Design the piece that ties a waist belt to the back frame of a wearable lifting aid. The frame offers two upright tubes, 25 mm wide and 200 mm apart between centres, each with one M6 bolt on its centre line. The belt comes with a clamp plate that has three M6 studs in a level row, one midway between the tubes and one 45 mm to each side of it.

The belt pulls square to the piece with up to 540 N, shared by the studs. Its ends should not stick out past the tubes, as the wearer turns in narrow aisles. The wearer carries every gram, and the fitter moves this piece up or down for each user. We need 20 a year.

This is a short beam on two bolts. Three studs at 180 N each give 270 × 100 − 180 × 45 = 18,900 N·mm in the middle, right at a hole.

Flat aluminium bar of 32 × 6 mm keeps 152 mm³ of section modulus there and bears 124 MPa, about half the yield of 6061-T6. At 4 mm thick it would reach 279 MPa and bend for good. The same bar in steel would weigh nearly three times as much, and since the piece is bolted on, it does not have to be weldable.

Sawing, drilling and a black coat are all it needs. The length of 225 mm ends it flush with the tubes' outer sides. Five 6.6 mm holes lie in one row on the centre line, at 0, 45 and 100 mm from the middle, so the bar fits either way round.

The part in CadQuery (millimetres):

```python
"""Waist bar."""

import cadquery as cq

TUBE = 25
M6_CLEAR = 6.6
BACK_X = 100
WAIST_LENGTH, WAIST_BAR_WIDTH, WAIST_BAR_THICK, WAIST_BOLT_PITCH = 2 * BACK_X + TUBE, 32, 6, 45
WAIST_BOLTS = (-WAIST_BOLT_PITCH, 0, WAIST_BOLT_PITCH)

result = (
    cq.Workplane("XY")
    .rect(WAIST_LENGTH, WAIST_BAR_WIDTH)
    .extrude(WAIST_BAR_THICK)
    .faces(">Z")
    .workplane(origin=(0, 0, WAIST_BAR_THICK))
    .pushPoints([(x, 0) for x in (-BACK_X, *WAIST_BOLTS, BACK_X)])
    .hole(M6_CLEAR)
)
```
